In each rotor drive of a toy quadcopter, one part must hold the motor and the rotor's two bearings at their gear distance. Origin: rotor axis, at the top of the body's posts; x points outward, z up.

- Motor: 7 mm can, 20 mm long, axis at x = −10.35, from z = −4.4 to 15.6, shaft down. Its two 0.55 mm leads come down the inboard side.
- Bearings: flanged bushes, 4 mm outside, 3 mm long, flange 5 x 0.8 mm, outer faces at z = −4.3 and 8.9.
- Gears: 9 and 60 teeth, module 0.3, the wheel in acetal. Contact breaks off if the centres open by 0.13 mm. The wheel's rim reaches up to z = −5.6.
- Body: 1.2 mm dowels, 1.8 mm high, at x = 0, y = ±11; clamping screws of 1.4 mm at x = −14.8, y = ±6.5. The body also stops the motor at both ends, with 0.2 mm of play, and grips its tail against turning.

Peak motor torque is 1.05 mN·m and rotor lift 0.5 N. The motor runs warm. Yearly number: 1,200,000.

The gear distance decides everything here, so both seats are in one precision moulding. The mould pins for the motor and the lower bush stand in the same half, and the motor's axis stays within 0.05 mm of its place. Acetal matches the wheel, so the distance and the gear grow together as the motor warms.

A 1.2 mm plate joins a sleeve for the motor to a column for the bushes, with a rib between them. The sleeve grips 7.4 mm of the can in a 6.95 mm bore, a light press. The bushes press into 3.95 mm seats at both ends of the column, up to their flanges. That spaces them as widely as the given faces allow. Both tubes have walls of about 1 mm round the seats, and their mouths are chamfered to lead the parts in.

The plate has two 1.4 mm holes for the dowels and two ears with 1.6 mm holes for the screws. Two fins on the inboard side leave a 1.1 mm gap that holds the pair of leads against the can.

CAD program (build123d, mm):

```python
"""Carrier. Holds motor and bushes at their centre distance, in two cored seats; it is acetal like the wheel, so that both grow alike. Origin here: the craft's middle, on the floor, with x outward along the arm; the brief's origin lies at x = 113.14, z = 75.5."""

import math
from build123d import *

PITCH = 160
REACH = PITCH / math.sqrt(2)
DRAFT = 1.0
MODULE = 0.3
PINION_TEETH = 9
WHEEL_TEETH = 60
CENTRES = MODULE * (PINION_TEETH + WHEEL_TEETH) / 2
MOTOR_X = REACH - CENTRES
MOTOR_D = 7.0
PRESS = 0.05
BUSH_D = 4.0
BUSH_L = 3.0
FLANGE_T = 0.8
BUSH_Z = (71.2, 84.4)
BUSH_SEAT_D, MOTOR_SEAT_D, LEAD_IN = BUSH_D - PRESS, MOTOR_D - PRESS, 0.4  # both cored; the motor is a light press, and the body stops it at both ends
PLATE_Z, PLATE_T = 75.5, 1.2
COLUMN_D, COLUMN_Z, SLEEVE_D, SLEEVE_Z = 6.0, (BUSH_Z[0] + FLANGE_T, BUSH_Z[1] - FLANGE_T), 8.9, (73.3, 81.5)
CARRIER_SEATS = [(REACH, COLUMN_D, BUSH_SEAT_D, COLUMN_Z), (MOTOR_X, SLEEVE_D, MOTOR_SEAT_D, SLEEVE_Z)]  # x, outside, bore, ends
EAR, EAR_D = (98.3, 6.5), 4.0
DOWEL_Y = 11.0
DOWEL_D = 1.2
DOWEL_POST_D = 2.8
LEAD_FORK_L, LEAD_FORK_Z = 2.2, 83.4  # two fins hold the motor's leads against its can
CLEAR_D = 1.6
FIT = 0.1
FORK_W = 1.1


def tan(degrees):
    return math.tan(math.radians(degrees))


def pin(x, y, root, tip, d, draft=DRAFT):
    """An upright pin, boss or cored hole: d across at its tip, wider toward its root."""
    length = abs(tip - root)
    stand = Plane((x, y, root), z_dir=(0, 0, tip - root))
    return Solid.make_cone(d / 2 + length * tan(draft), d / 2, length, stand) if draft else Solid.make_cylinder(d / 2, length, stand)


def lead_in(x, y, mouth, into, d):
    """The chamfer at the mouth of a hole that runs up (1) or down (-1) from there."""
    return pin(x, y, mouth - into * FIT, mouth + into * (LEAD_IN + FIT), d - 2 * FIT * tan(35), 35)


def rib(x0, x1, y0, y1, root, tip, draft=0.7):
    """An upright rib or cored pocket with the given plan at its tip, wider toward its root."""
    grow = abs(tip - root) * tan(draft)
    (x0, x1), (y0, y1) = sorted((x0, x1)), sorted((y0, y1))
    plans = [Wire.make_polygon([(x0 - g, y0 - g, z), (x1 + g, y0 - g, z), (x1 + g, y1 + g, z), (x0 - g, y1 + g, z)]) for g, z in ((grow, root), (0, tip))]
    return Solid.make_loft(plans, ruled=True)


middle, top = PLATE_Z + PLATE_T / 2, PLATE_Z + PLATE_T
with BuildPart() as carrier:
    with BuildSketch(Plane.XY.offset(PLATE_Z)):
        with Locations((REACH, 0)):
            SlotCenterToCenter(2 * DOWEL_Y, DOWEL_POST_D + 0.4, rotation=90)
        with Locations((REACH - CENTRES / 2, 0)):
            Rectangle(CENTRES, 4)
        for side in (1, -1):
            reach = Vector(EAR[0] - MOTOR_X, side * EAR[1])
            with Locations(Vector(MOTOR_X, 0) + reach / 2):
                SlotCenterToCenter(reach.length, EAR_D, rotation=math.degrees(math.atan2(reach.Y, reach.X)))
    extrude(amount=PLATE_T)
    add(rib(MOTOR_X + SLEEVE_D / 2 - 0.5, REACH - COLUMN_D / 2 + 0.5, -0.45, 0.45, top, SLEEVE_Z[1] - 1))
    wall = MOTOR_X - SLEEVE_D / 2
    add([rib(wall - LEAD_FORK_L, wall + 0.5, side * FORK_W / 2, side * (FORK_W / 2 + 0.8), PLATE_Z, LEAD_FORK_Z, 0.5) for side in (1, -1)])
    for x, d, seat, ends in CARRIER_SEATS:
        add([pin(x, 0, middle, z, d + 0.2 - 2 * abs(z - middle) * tan(DRAFT)) for z in ends])
        add([pin(x, 0, z, z + math.copysign(LEAD_IN, middle - z), seat, 25) for z in ends], mode=Mode.SUBTRACT)
    add(pin(MOTOR_X, 0, *SLEEVE_Z, MOTOR_SEAT_D, 0), mode=Mode.SUBTRACT)
    add([pin(REACH, 0, z, z + math.copysign(BUSH_L, middle - z), BUSH_SEAT_D, 0) for z in COLUMN_Z], mode=Mode.SUBTRACT)
    add(pin(REACH, 0, *COLUMN_Z, BUSH_SEAT_D - 0.6), mode=Mode.SUBTRACT)
    with Locations(*[(EAR[0], side * EAR[1], top) for side in (1, -1)]):
        Hole(CLEAR_D / 2)
    with Locations(*[(REACH, side * DOWEL_Y, top) for side in (1, -1)]):
        Hole((DOWEL_D + 2 * FIT) / 2)
    add([lead_in(REACH, side * DOWEL_Y, PLATE_Z, 1, DOWEL_D + 2 * FIT) for side in (1, -1)], mode=Mode.SUBTRACT)

result = carrier.part
```
